- Job: carries one link of a snake robot on the servo of the link ahead, which turns it ±90°.
- Datum: the joint's axis, crossing the spine; distances run along the spine toward the tail.
- Servo horn: face 19 mm from the spine, eight M2 threads on a 16 mm circle, hub 8 mm across and 2 mm high.
- Idler: the same face and threads on the opposite side, without a hub. It can slide outward 0.4 mm.
- Both are in place already; the part comes on along the spine.
- The link ahead sweeps a ball of 28 mm radius, cut flat 18.6 mm to each side of the spine. Its flats end at ledges 12.3 mm ahead of the axis, and the arms must swing past these.
- Behind: a block, 33 x 20 mm, with its face at 31.25 mm. It has an 8 mm pilot, M2.5 screws passing on 16 x 12 mm and M2.5 threads on 26 x 15 mm.
- A 3.5 mm cable crosses the axis over the idler and sways with the joint.
- Covers begin 21.7 mm from the spine; width up to 24.4 mm.
- Load: 3.3 N m about the axis, and as much from the next joint, crosswise.
- 72 a year.

The part must reach round a ball and hold two faces 38 mm apart, so it is a U. At 72 a year I laser-cut it from 2 mm 5052, which bends without cracking, and fold it twice. The arms' holes are drilled afterwards in one jig, so bend scatter doesn't tilt the axis. The web's four outer holes end only 2 mm from the bends, which would draw them oval, so they are drilled after folding too.

Inside it measures 38.4 mm, giving 0.4 mm to slide on; the idler moves out to meet its arm. The web's front is at 29.25 mm, 1.25 mm clear of the ball. The arms are 24 mm wide and the horn's ends in a 12 mm radius, so at 90° they pass the ledges with 12.3 - 12 = 0.3 mm to spare.

The horn's arm has an open 8.4 mm slot for the hub and five countersunk M2 holes: 3300 / (5 x 8) = 83 N each on average. The cones centre the arm and leave no play. The idler's arm takes 3300 / 38.4 = 86 N through three screws. It stops 2.4 mm behind the axis, which leaves the front half of the idler to the cable, and its outer end edge is bevelled.

Inner bevels on both arms lead the fork on.

The part in CadQuery (millimetres):

```python
"""Bracket. U bracket. The long arm's open slot slides over the horn's hub. Countersunk screws centre it on the horn,
and their cones carry the torque without play. The short arm leaves the front half of the idler to the lead."""

import math
import cadquery as cq

BODY_R = 28
PLAY = 0.2  # on each side of the horn's hub, and on the pilot's diameter
END_HOLES = (16, 12)
HORN_SPAN = 38
HORN_CIRCLE = 16
HUB_D = 8
M2_CLEAR = 2.4
M2_SINK = 4.5
M25_CLEAR = 2.9
SHEET, BEND_R = 2, 2.5
BRACKET_W = 24
FORK_PLAY = 0.4  # over horn and idler; the idler slides out along its journal to meet its arm
ARM_FACES = (HORN_SPAN / 2 + SHEET, HORN_SPAN / 2 + FORK_PLAY + SHEET)  # horn's side, idler's side
WEB_FRONT = 29.25
WEB_BACK = WEB_FRONT + SHEET
ARM_SCREWS = ((-90, -45, 0, 45, 90), (-45, 0, 45))
ARM_SLOT = HUB_D + 2 * PLAY
ARM_END, ARM_CORNER = 2.4, 2  # the idler's arm ends short of the axis, so that it never sweeps the lead's way
LEAD_IN, PRONG_BEVEL, END_BEVEL = 1, 0.8, 0.5
PRONG_TIP = LEAD_IN + math.sqrt((BRACKET_W / 2 - LEAD_IN) ** 2 - (ARM_SLOT / 2 + LEAD_IN) ** 2)
CORNER_HOLES = (26, 15)  # beside the bends, where the horn's torque enters the web
PILOT_D = 8
PARTING = cq.Plane(origin=(0, 0, 0), xDir=(1, 0, 0), normal=(0, 1, 0))
SIDES = (1, -1)
FAR = 4 * BODY_R


def across(x):
    """The plane across the spine at x; its own x and y are the link's Y and Z."""
    return cq.Plane.named("YZ", origin=(x, 0, 0))


def four(spacing):
    return [(u * spacing[0] / 2, v * spacing[1] / 2) for u in SIDES for v in SIDES]


def end_holes():
    return four(END_HOLES)


def corner_holes():
    return four(CORNER_HOLES)


def on_horn(angle):
    return (HORN_CIRCLE / 2 * math.cos(math.radians(angle)), HORN_CIRCLE / 2 * math.sin(math.radians(angle)))


def arm_plane(arm):
    """The outer face of the horn's arm (0) or of the idler's (1)."""
    return cq.Plane(origin=(0, SIDES[arm] * ARM_FACES[arm], 0), xDir=(1, 0, 0), normal=(0, SIDES[arm], 0))


def horn_arm(length):
    """The bracket's long arm, from its round end to the given length past the axis."""
    straight = cq.Workplane(PARTING).center(length / 2, 0).rect(length, BRACKET_W).extrude(BODY_R)
    slot = (
        cq.Workplane(PARTING)
        .center(-BRACKET_W / 2, 0)
        .slot2D(BRACKET_W + ARM_SLOT, ARM_SLOT)
        .extrude(BODY_R)
    )
    return (
        cq.Workplane(PARTING)
        .circle(BRACKET_W / 2)
        .extrude(BODY_R)
        .union(straight)
        .cut(slot)
        .edges("|Y")
        .edges("<X")
        .fillet(LEAD_IN)
    )


def idler_arm(length):
    """The short arm, from its notched end behind the axis to the given length past the axis."""
    notch = cq.Workplane(PARTING).circle(ARM_SLOT / 2).extrude(-BODY_R)
    return (
        cq.Workplane(PARTING)
        .center((length + ARM_END) / 2, 0)
        .rect(length - ARM_END, BRACKET_W)
        .extrude(-BODY_R)
        .cut(notch)
        .edges("|Y")
        .edges("<X")
        .filter(lambda e: abs(e.Center().z) < ARM_SLOT / 2)
        .fillet(ARM_CORNER)
    )


horn_face, idler_face = ARM_FACES
middle, width = (horn_face - idler_face) / 2, horn_face + idler_face
depth = WEB_BACK + BRACKET_W / 2

inside = (
    cq.Workplane("XY", origin=(WEB_FRONT - FAR / 2, middle, 0))
    .box(FAR, width - 2 * SHEET, BRACKET_W)
    .edges("|Z and >X")
    .fillet(BEND_R)
)
bracket = (
    cq.Workplane("XY", origin=(WEB_BACK - depth / 2, middle, 0))
    .box(depth, width, BRACKET_W)
    .edges("|Z and >X")
    .fillet(BEND_R + SHEET)
    .cut(inside)
    .intersect(horn_arm(WEB_BACK + SHEET).union(idler_arm(WEB_BACK + SHEET)))
)

# the edge that the lead passes over is broken
bracket = bracket.faces("<Y").edges().filter(lambda e: 0 <= e.Center().x <= ARM_SLOT).chamfer(END_BEVEL)

# bevels inside the prongs lead the fork over horn and idler
bevels = (
    cq.Workplane("XY")
    .pushPoints([(-PRONG_TIP, horn_face - SHEET), (ARM_END, SHEET - idler_face)])
    .polygon(4, 2 * PRONG_BEVEL)
    .extrude(BRACKET_W, both=True)
)
bracket = bracket.cut(bevels)

for arm, angles in enumerate(ARM_SCREWS):
    bracket = (
        bracket.copyWorkplane(cq.Workplane(arm_plane(arm)))
        .pushPoints([on_horn(a) for a in angles])
        .cskHole(M2_CLEAR, M2_SINK, 90, depth=SHEET)
    )

web_holes = (
    cq.Workplane(across(WEB_FRONT))
    .circle((PILOT_D + PLAY) / 2)
    .pushPoints(end_holes() + corner_holes())
    .circle(M25_CLEAR / 2)
    .extrude(SHEET)
)
result = bracket.cut(web_holes)
```
